The carrier moves an eyepiece's rear lens for focusing. Datum: its front end; barrel positions apply when it is fully in.

- Barrel: female four-start thread, right-hand, 21.6 mm crest, 23.3 mm floor, lead 8 mm, ending at 11.6 mm. A lip (20.4 mm bore) at 14.2 mm must stop the carrier after 7.2 mm of travel. Then a 20 mm bore with a 1.5 mm O-ring on a 22.5 mm floor, from 18 to 20 mm.
- Focus ring: 18 mm bore, 21.3 to 25.3 mm, fixed at any angle by three M2 set screws at 23.3 mm.
- Eye sleeve: female M17.5 × 0.5, 25.6 to 29.2 mm.
- Lens: 12.7 mm diameter, 4.4 mm edge, front face at 22.2 mm, inserted from the front with a 12.5 × 1 O-ring round it. An M14 × 0.5 retainer starts at 16.7 mm.

Nitrogen must pass between the bore and the space round the stem. Light needs 17 mm ahead of the retainer. Torque 2 N·m; 500 a year.

A 7 mm threaded head is what the 14.2 mm to the lip leaves after 7.2 mm of travel. At the outward stop, 4.4 mm of it is still in the thread.

Aluminium sliding on aluminium galls, so this 6061-T6 turning is hard anodised, 25 µm thick. The stem is 19.92 mm, for 0.08 mm of play before coating, and tapers at its rear end so that it enters the O-ring without cutting it. A 17.5 mm bore leaves 1.2 mm of wall. Its last 2 mm before the retainer narrow to 15 mm, short of the 17 mm asked, but this costs no light: what enters the 19 mm front and passes the retainer's 11 mm opening is at most 12 mm wide there. To give the 17 mm asked, the 17.5 mm bore must run on to the retainer's start at 16.7 mm, which leaves the same wall. A 1.5 mm hole just behind the head lets the gas through.

The lens drops into a 12.78 mm cell against a seat with an 11.5 mm opening. A groove of 14.3 mm diameter squeezes its O-ring by 20%. Behind the seat the opening flares to 15 mm.

The set screws bite into a turned groove, 2.2 mm wide and 0.3 mm deep. It accepts them at any angle and holds the ring axially.

The model, in CadQuery:

```python
"""Lens carrier."""

from math import radians, sqrt, tan
import cadquery as cq

EDGE = 0.3
FINE, RELIEF = 0.5, 1.3  # pitch of the fixed threads and width of their reliefs
UNDER, OVER = 0.8, 0.2  # a relief's floor under an outside thread and over an inside one
GRUB_D = 2
CORD = 1
CORD_GROOVE_W = 1.3
LENS_SQUEEZE = 0.2
LENS_PLAY, RUN_PLAY = 0.08, 0.08  # round a stock lens, and in the carrier's fits
TABS = 5
LOCK_LEAD = 0.75
LUG_T = 4.4
LOCKED = 180 / TABS  # degrees that the product's locking collar turns to lock
TAB_T = 1.7
RECESS_DEPTH = 3.8
FLANGE_AT = TAB_T + LUG_T + LOCK_LEAD * LOCKED / 360 - RECESS_DEPTH
FLANGE_L = 22.1
JOINT_L = 5
BACK_FOCUS = 54.3
OBJECTIVE_T = 10.5
OBJECTIVE_R2 = 231
EYE_LENS_F = -25
EYE_LENS_INDEX = 1.52
EYE_LENS_D = 12.7
EYE_LENS_T = 3
EYE_LENS_EDGE = 4.4
STROKE_IN, STROKE_OUT = 4.6, 2.6  # from 0 dioptres
STROKE = STROKE_IN + STROKE_OUT
FOCUS_D, FOCUS_CORE, FOCUS_PITCH, FOCUS_STARTS = 23, 21.6, 2, 4  # stub trapezoidal focus thread
FOCUS_TIP, FOCUS_ANGLE, FOCUS_CLEAR = 0.78, 30, 0.3  # groove's floor, flanks, room at the crests
FOCUS_LEAD = FOCUS_PITCH * FOCUS_STARTS
FOCUS_L = 7
FOCUS_GAP = 1.5  # the focus ring stands this far off its inner stop


def sag(radius, d):
    """Height of a lens face of that radius over a circle of diameter d."""
    return radius - sqrt(radius ** 2 - (d / 2) ** 2)


BARREL_AT = FLANGE_AT + FLANGE_L - JOINT_L
SHOULDER_Z = 40.5
SEAT_D = 23.5
SEAT_Z = 39.2
NUT_Z = 40
OBJECTIVE_Z = SEAT_Z + sag(OBJECTIVE_R2, SEAT_D) - OBJECTIVE_T  # front vertex
AFOCAL_Z = OBJECTIVE_Z + OBJECTIVE_T + BACK_FOCUS + EYE_LENS_F - EYE_LENS_T / EYE_LENS_INDEX  # eye lens at 0 dioptres
LIP_Z = NUT_Z + FOCUS_L + STROKE  # the carrier's outer stop
SEAL_D = 20
MOVING_CORD = 1.5
MOVING_SEAL_BORE = 19.5
PURGE_Z = LIP_Z + 1.8
BARREL_SEAL_GROOVE = (MOVING_SEAL_BORE + 2 * MOVING_CORD, PURGE_Z + 2, 2)
BARREL_L = BARREL_SEAL_GROOVE[1] + 3
RING_AT = BARREL_AT + SHOULDER_Z + FOCUS_GAP
BAND_TO = 15.5
RING_BORE = 18
SKIRT_L = BARREL_L - SHOULDER_Z + EDGE
RING_L = SKIRT_L + 4
SLEEVE_AT = RING_AT + BAND_TO
WEB_TO = 13.2
END_THREAD_D = 17.5
CARRIER_AT = BARREL_AT + NUT_Z + FOCUS_GAP
CARRIER_L = SLEEVE_AT + WEB_TO - CARRIER_AT
STEM_D, STEM_TO = SEAL_D - RUN_PLAY, RING_AT + SKIRT_L - CARRIER_AT
RING_SEAT_D, RING_SEAT_TO = RING_BORE - RUN_PLAY, RING_AT + RING_L - CARRIER_AT
VENT_D, VENT_Z = 1.5, FOCUS_L + 1.8  # lets the gas pass the greased thread
EYE_LENS_Z = round(BARREL_AT + AFOCAL_Z - STROKE_IN + FOCUS_GAP - CARRIER_AT, 1)
EYE_SEAT_Z = EYE_LENS_Z + EYE_LENS_EDGE
EYE_CELL_D = EYE_LENS_D + LENS_PLAY
EYE_RETAINER_D = 14
EYE_RETAINER_L = 5.5
EYE_THREAD_FROM, EYE_LEAD_IN_Z = EYE_LENS_Z - EYE_RETAINER_L, EYE_LENS_Z - 1
CARRIER_BORE, APERTURE_D, WINDOW_D = 17.5, 11.5, 15
CARRIER_HELIX = (FOCUS_CORE - FOCUS_CLEAR, FOCUS_D, -1, FOCUS_L + 1)
SCREW_GROOVE_W, SCREW_GROOVE_DEPTH = GRUB_D + 0.2, 0.3  # the ring's set screws bite in here, at any angle
CARRIER_SCREW_GROOVE = (RING_SEAT_D - 2 * SCREW_GROOVE_DEPTH, (STEM_TO + RING_SEAT_TO - SCREW_GROOVE_W) / 2, SCREW_GROOVE_W)
CARRIER_REAR_RELIEF = (END_THREAD_D - UNDER, RING_SEAT_TO, RELIEF)
CARRIER_LENS_GROOVE = (EYE_LENS_D + 2 * (1 - LENS_SQUEEZE) * CORD, EYE_LENS_Z + 1.4, CORD_GROOVE_W)
CARRIER_INNER_RELIEF = (EYE_RETAINER_D + OVER, EYE_LEAD_IN_Z - RELIEF, RELIEF)
CARRIER_HEAD = [(FOCUS_D - 2 * EDGE, 0), (FOCUS_D, EDGE)]
CARRIER_OUT = [(FOCUS_D, FOCUS_L - EDGE), (FOCUS_D - 2 * EDGE, FOCUS_L), (STEM_D, FOCUS_L), (STEM_D, STEM_TO - 0.8),
               (STEM_D - 0.5, STEM_TO),  # lead-in for the seal
               (RING_SEAT_D, STEM_TO), (RING_SEAT_D, RING_SEAT_TO), (END_THREAD_D, RING_SEAT_TO),
               (END_THREAD_D, CARRIER_L - EDGE), (END_THREAD_D - 2 * EDGE, CARRIER_L)]
CARRIER_FRONT_IN = [(CARRIER_BORE + 1.5, 0), (CARRIER_BORE, 3), (CARRIER_BORE, EYE_THREAD_FROM - 2),
                    (EYE_RETAINER_D + 1, EYE_THREAD_FROM), (EYE_RETAINER_D, EYE_THREAD_FROM),
                    (EYE_RETAINER_D, EYE_LEAD_IN_Z - RELIEF), (EYE_RETAINER_D - FINE, EYE_LEAD_IN_Z),
                    (EYE_CELL_D, EYE_LENS_Z), (EYE_CELL_D, EYE_SEAT_Z), (APERTURE_D, EYE_SEAT_Z)]
CARRIER_REAR_IN = [(APERTURE_D, EYE_SEAT_Z + 0.8), (WINDOW_D, CARRIER_L)]


def turned(outside, inside, grooves=(), inner_grooves=()):
    """A turned piece, less its grooves."""
    piece = (cq.Workplane("XZ")
             .polyline([(d / 2, z) for d, z in outside + inside[::-1]]).close()
             .revolve(360, (0, 0, 0), (0, 1, 0)))
    for d, z, width in grooves:
        piece = piece.cut(cq.Workplane("XY", origin=(0, 0, z)).circle(d).circle(d / 2).extrude(width))
    for d, z, width in inner_grooves:
        piece = piece.cut(cq.Workplane("XY", origin=(0, 0, z)).circle(d / 2).extrude(width))
    return piece


def focus_grooves(floor_d, crest_d, z0, z1):
    """The grooves of the right-hand focus thread, each in two lengths; one would cross the x axis at z = 0."""
    depth = 1.2 * (crest_d - floor_d) / 2
    r, floor, mouth = floor_d / 2, FOCUS_TIP / 2, FOCUS_TIP / 2 + abs(depth) * tan(radians(FOCUS_ANGLE / 2))
    helix = cq.Wire.makeHelix(FOCUS_LEAD, (z1 - z0) / 2, r)
    groove = (cq.Workplane("XZ")
              .polyline([(r, -floor), (r + depth, -mouth), (r + depth, mouth), (r, floor)]).close()
              .sweep(helix, isFrenet=True).val())
    return cq.Workplane("XY").newObject([
        groove.moved(cq.Location((0, 0, z), (0, 0, 1), 360 * (z / FOCUS_LEAD + k / FOCUS_STARTS)))
        for z in (z0, (z0 + z1) / 2) for k in range(FOCUS_STARTS)])


vent = cq.Workplane("YZ", origin=(STEM_D / 2, 0, VENT_Z)).circle(VENT_D / 2).extrude(-STEM_D / 4)

carrier = (turned(CARRIER_HEAD + CARRIER_OUT, CARRIER_FRONT_IN + CARRIER_REAR_IN,
                  [CARRIER_SCREW_GROOVE, CARRIER_REAR_RELIEF], [CARRIER_LENS_GROOVE, CARRIER_INNER_RELIEF])
           .cut(focus_grooves(*CARRIER_HELIX))
           .cut(vent))

result = carrier
```
